A gas spring balances a robot's lower arm. This part joins the spring's rod to a pin on the swivel frame. Sizes are from the pin's axis and the middle of the fork.

- Bearing: spherical plain, outer ring 75 mm across and 28 wide, centred in the fork; its ball is 66 mm across and must be free to tilt.
- Fork: cheeks 58 mm apart.
- The frame's floor lies 76 mm below the pin's axis, and the part swings past it.
- Rod: end face 48 mm across, 64 mm from the pin's axis, with an M24 × 3 stud 25 mm long beyond it. The stud must not touch the bearing.
- Load: the rod always pushes, with up to 36 kN.
- The bearing must be replaceable.
- 1,000 a year.

The part is a thick ring with one threaded hole in its rim. I turn it from C45 tube, spot-face and tap the rim, and blacken it.

It is 144 mm across, which clears the floor by 4 mm, and 56 wide, which leaves 1 mm to each cheek. The bearing is pressed from one side into a 74.98 mm seat, up to a shoulder 14 mm off the middle, so its ring ends up centred. Beyond the shoulder a 68 mm bore clears the ball and lets the bearing be pressed out again.

The rod's end sits in a 50 mm recess, 8 deep, and presses on its floor: 36 kN over 1,357 mm² is 27 MPa. The thread only keeps the two together. It has 26.5 mm of wall, so the 25 mm stud stops 1.5 short of the bearing.

The model, in OpenSCAD:

```openscad
// Rod eye.

$fn = 180;

PRESS = 0.02;
STOCK = 3;
eps = 0.01;

EYE_WIDTH = 56;
STUD = 24;
EYE_BEARING = [75, 28];
EYE_BALL = 66;
SPRING_ROD_D = 50;
ROD_EYE_D = 144;
EYE_FLAT = 8;
OUTER_CHAMFER = 3;
BORE_CHAMFER = 1;

// The bearing is pressed in up to a shoulder.
module eye_profile(d) {
    seat = (EYE_BEARING[0] - PRESS) / 2;
    throat = EYE_BALL / 2 + 1;
    floor_z = -EYE_BEARING[1] / 2;
    top = EYE_WIDTH / 2;

    polygon([
        [throat, -top + BORE_CHAMFER],
        [throat + BORE_CHAMFER, -top],
        [d / 2 - OUTER_CHAMFER, -top],
        [d / 2, -top + OUTER_CHAMFER],
        [d / 2, top - OUTER_CHAMFER],
        [d / 2 - OUTER_CHAMFER, top],
        [seat + BORE_CHAMFER, top],
        [seat, top - BORE_CHAMFER],
        [seat, floor_z],
        [throat, floor_z]
    ]);
}

// The seat and thread for the gas spring's stud.
module eye_holes(d) {
    depth = (d - EYE_BEARING[0]) / 2 - EYE_FLAT + 3;

    translate([d / 2 - EYE_FLAT, 0, 0])
        rotate([0, 90, 0])
            cylinder(d = SPRING_ROD_D, h = EYE_FLAT + STOCK);

    translate([d / 2 - EYE_FLAT - depth, 0, 0])
        rotate([0, 90, 0])
            cylinder(d = STUD, h = depth + eps);
}

difference() {
    rotate_extrude() eye_profile(ROD_EYE_D);
    eye_holes(ROD_EYE_D);
}
```
